An upright wall inside a hand-cranked desk automaton carries the inner ends of two shafts, a lever and a spring. We need 200 a year, for indoor use.

Positions are (y, z) in mm: y to the rear from the shaft line, z up from the table.

- Flat shaft, 6 × 3 mm, turning at (0, 99).
- Round wooden journal, 10 mm, turning at (0, 125.25), pressing with up to 35 N.
- Fixed 3 mm wooden studs at (-14, 96) for the lever, 10 N, and at (14.5, 170) for the spring, 4 N.
- Turning faces on both sides of the journal leave 3.7 mm between them.
- A 3 mm shelf, z = 153 to 156, has a slot running back from y = -5.
- A 3 mm cross wall, y = 18 to 21, has a slot with its floor at z = 67 and its top at 72.
- A rib's front face is at y = 18, the deck's underside at z = 175, the front cover at y = -21.
- A shaft at (0, 72.75) sweeps a radius of 4.7 mm.

The 3.7 mm between the turning faces suits 3 mm plywood and leaves 0.7 mm of play. One laser-cut plate carries all four axes.

The journal runs in a 10.4 mm hole. At 35 N its pressure is 35 / (10 × 3) = 1.2 MPa, low enough for waxed wood. The flat shaft's diagonal is 6.7 mm, so it gets a 7 mm hole. The stud holes are drilled to 3.05 mm for a glued fit.

A slot from the front edge to y = -5 halves the wall into the shelf. A foot 5 mm high drops into the cross wall, and the rear and top edges butt on the rib and deck, so the wall is held at both ends.

The lower front is cut away at z = 84 and slopes down to the foot. That leaves about 1.7 mm round the shaft below.

CAD program (OpenSCAD, mm):

```openscad
// Middle wall. Halved into the shelf, with its foot in the cross wall.
//
// Drawn lying flat: x here is the brief's y, and y here is its z, from the same origin.

$fn = 96;

PLY = 3;  // sheets are picked within 0.1, and this is set to the batch: the slot for the shelf follows it
THICK_PLY = 5;
FIT = 0.15;  // play of the shelf in its slot
BASE_TOP = 2 * THICK_PLY;
HALF_DEPTH = 21;
WALL_Z = [BASE_TOP, 72];
SHELF_Z = 153;
SHELF_TAB = [-5, 20];  // middle and width
MIDDLE_WALL_Y = [-19, HALF_DEPTH - PLY];
MIDDLE_WALL_Z = 84;
MIDDLE_WALL_FOOT = [12, 67];  // its front edge and its seat in the cross wall
PALM_Z = [66, 178];
DECK_Z = PALM_Z[1] - PLY;
MODULE = 1.5;
PINION_TEETH = 10;
WHEEL_TEETH = 25;
CENTRES = MODULE * (PINION_TEETH + WHEEL_TEETH) / 2;
CRANK_Z = 46.5;
SHAFT_Z = [for (k = [0:3]) CRANK_Z + k * CENTRES];
BEARING_D = 7;  // clears the corners of a flat shaft by 0.3
WASHER_D = 10;
JOURNAL_BEARING = WASHER_D + 0.4;  // waxed before the last turning face is glued on
LEVER_PIVOT = [-14, 96];  // y and z
STUD = [3, 8.5, 6, 1.5];  // shank and head, each across and long
STUD_SEAT = STUD[0] + 0.05;
SAFETY_STUD = [14.5, 170];  // y and z

eps = 0.01;

module patch(x0, x1, y0, y1) {
    translate([x0, y0])
        square([x1 - x0, y1 - y0]);
}

module holes(places, diameter) {
    for (place = places)
        translate(place)
            circle(d = diameter);
}

front = MIDDLE_WALL_Y[0];
back = MIDDLE_WALL_Y[1];
toe = MIDDLE_WALL_FOOT[0];
seat = MIDDLE_WALL_FOOT[1];

module wall() {
    linear_extrude(height = PLY)
        difference() {
            union() {
                polygon([
                    [front, DECK_Z], [front, MIDDLE_WALL_Z], [0, MIDDLE_WALL_Z],
                    [toe, seat], [back, seat], [back, DECK_Z]
                ]);
                patch(back - eps, HALF_DEPTH, seat, WALL_Z[1]);
            }
            patch(front - eps, SHELF_TAB[0], SHELF_Z - FIT / 2, SHELF_Z + PLY + FIT / 2);
            holes([[0, SHAFT_Z[2]]], BEARING_D);
            holes([[0, SHAFT_Z[3]]], JOURNAL_BEARING);
            holes([LEVER_PIVOT, SAFETY_STUD], STUD_SEAT);
        }
}

wall();
```
